- A drawer pushes a sprung, drop-down door open as it runs out. This part sits under the drawer and takes the rubbing, so that the anodised aluminium of drawer and door is not scratched.
- Datum: the drawer's lower front edge, drawer parked.
- Door, shut: inner face 2.5 mm ahead; hinge axis 2.5 mm behind and 17 mm below; upper edge 54 mm above the hinge.
- The drawer travels 159 mm outward. The door's spring keeps its face, and later its upper edge, against the part.
- Drawer underside: flat, 116 mm wide. A clip's opening begins 9.3 mm in from one long side.
- Room: the doorway's sill is 2 mm below the drawer.
- Load: about 1 N from the spring. If the door is held shut, the drive pushes with 28 N, shared by two runners.
- Wiped with water or 70% ethanol.
- 1600 a year, two a drawer.

What is needed is a thin, smooth layer between two anodised surfaces. A strip of PET, die-cut from self-adhesive sheet, gives that without screws, and it withstands ethanol.

The strip is 1 mm thick, which leaves 1 mm above the sill. It is set 1 mm ahead of the drawer's nose, so the door meets plastic first and never the metal edge.

The length follows from the door's swing. The door's upper edge comes down to the runner √(54² + 5² - 16²) = 52 mm ahead of the hinge, after 48 mm of travel. For the other 111 mm this edge slides back along the strip. At 125 mm long, the strip still has 14 mm left when the drawer is fully out.

It is 8 mm wide. With the door held shut, each runner takes 14 N on its end, which is flat for 6 mm between the rounded corners: 14 / (6 × 1) = 2.3 MPa. One strip laps 0.7 mm over the clip's opening.

The model, in FreeCAD:

```python
"""Drawer runner.

Origin: middle of the glued face, 61.5 mm behind the drawer's front edge
and 6 mm in from its long side. x points outward, z down.
"""

import FreeCAD as App
import Part
from FreeCAD import Vector

RUNNER = (125, 8, 1)


def block(xs, ys, zs, r=0):
    """A box from the first z to the second, with upright corners of radius r."""
    box = Part.makeBox(xs[1] - xs[0], ys[1] - ys[0], zs[1] - zs[0],
                       Vector(xs[0], ys[0], zs[0]))
    if r:
        upright = [e for e in box.Edges
                   if abs(e.Vertexes[0].Z - e.Vertexes[-1].Z) > 1e-6]
        box = box.makeFillet(r, upright)
    return box


def span(size, middle=0):
    return middle - size / 2, middle + size / 2


size = RUNNER[:2]
t = RUNNER[2]
r = 1

flat = block(span(size[0]), span(size[1]), (0, t), r)

result = flat
Part.show(result)
```
